Background: the top of a moulded battery pack carries its ratings, and the same spot has a moulding mark to hide.

Requirements:
- Surface: flat PC-ABS. Datum is the centre of a round well in it, 8 mm across and 0.7 deep, which must be covered.
- Free flat area from the datum: 62 mm toward the front, 139 toward the rear, 25 toward the near side, 69 toward the far side.
- Printed area of at least 125 x 60 mm.
- It may add no more than 0.5 mm to the pack's height.
- The pack slides in and out of a close bay, so the edges mustn't lift.
- Readable for five years at 0 to 40 °C.
- 40,000 a year.

White PET film, 0.1 mm thick with a self-adhesive back, stays flat and readable at these temperatures and hardly adds height. Being stiffer than paper, it also spans the 8 mm well without a visible dip.

The size is 142 x 72 mm, which holds the print with a margin and fits the free area. Placed with one corner's edges 8 mm from the well's centre, it leaves 4 mm of film bonded beyond the well's rim on those two sides.

The corners are rounded to 5 mm, since a square corner is the first to catch and peel when the pack slides. The outline is a plain rounded rectangle, cut on a steel-rule die after printing.

CAD program (CadQuery, mm):

```python
"""Rating label, its middle at the origin and its underside on z = 0.

The front is at -x and the near side at -y, so the well's centre lies at x = -63, y = -28.
"""

import cadquery as cq

LABEL_T = 0.1
RATING_LABEL = (142, 72, 5)


def die_cut(length, width, radius, thickness):
    return (
        cq.Workplane("XY")
        .rect(length, width)
        .extrude(thickness)
        .edges("|Z")
        .fillet(radius)
    )


result = die_cut(*RATING_LABEL, LABEL_T)
```
